Oil leaves a fan cooler and has to reach the return filter beside it. Both stand on the same tank lid, and both ports look straight up.

- Each port has a cutting-ring adapter for 16 mm pipe, with a socket 14 mm deep.
- Datum: the floor of the cooler's socket. The filter's socket floor lies 110 mm to the side and 120 mm lower.
- Flow: up to 11 L/min of hydraulic oil at low return pressure.
- The pipe must come off with two spanners, for cleaning.
- Workshop dust and warmth; the pump's motor shakes the lid.
- Quantity: 60 a year.

Two ports that look up call for an inverted U. Hydraulic tube in S235, 16 × 2 mm, suits the cutting rings and holds its shape without a clip. Its 12 mm bore passes 11 L/min at 1.6 m/s, slow enough for a return line.

Two bends of 90° in one plane make the whole part, both over the same 32 mm centreline radius, twice the tube's diameter, so one bending tool does it. Between them 46 mm stay straight for the bender to grip.

The crown lies 76 mm above the cooler's socket floor. That leaves 44 mm of straight pipe at the short end, 14 in the socket and 30 above it. The ring cuts into round tube and not into the bend, and makers of cutting-ring fittings ask for some 43 mm of straight 16 mm pipe, twice the union nut's height, so that the nut slides back off the ring and stays clear of the bend. A crown 10 mm lower would leave 34 mm, about 9 mm too short. The long leg goes down 120 mm past the datum to the filter. The pipe is blackened.

The model, in OpenSCAD:

```openscad
// Return pipe.

$fn = 96;

COOLER_H = 160;
PIPE_D = 16;
PIPE_WALL = 2;
PIPE_R = 32;
PIPE_RISE = 76;  // leaves 44 straight at the short end, for the union nut to slide back
RETURN_SPAN = 110;
FILTER_H = 40;
RETURN_DROP = COOLER_H - FILTER_H;
span = RETURN_SPAN;
drop = RETURN_DROP;
eps = 0.01;

bend_z = PIPE_RISE - PIPE_R;

// Quarter bend about the origin in the XZ plane, from +x to +z
module bend(d) {
    rotate([90, 0, 0])
        rotate_extrude(angle = 90)
            translate([PIPE_R, 0])
                circle(d = d);
}

// Solid rod along the pipe's path, longer by extra at both open ends
module run(d, extra = 0) {
    // short end
    translate([0, 0, -extra])
        cylinder(d = d, h = bend_z + extra + eps);

    translate([PIPE_R, 0, bend_z])
        mirror([1, 0, 0])
            bend(d);

    // top
    translate([PIPE_R - eps, 0, PIPE_RISE])
        rotate([0, 90, 0])
            cylinder(d = d, h = span - 2 * PIPE_R + 2 * eps);

    translate([span - PIPE_R, 0, bend_z])
        bend(d);

    // long end
    translate([span, 0, -drop - extra])
        cylinder(d = d, h = drop + bend_z + extra + eps);
}

difference() {
    run(PIPE_D);
    run(PIPE_D - 2 * PIPE_WALL, extra = 1);
}
```
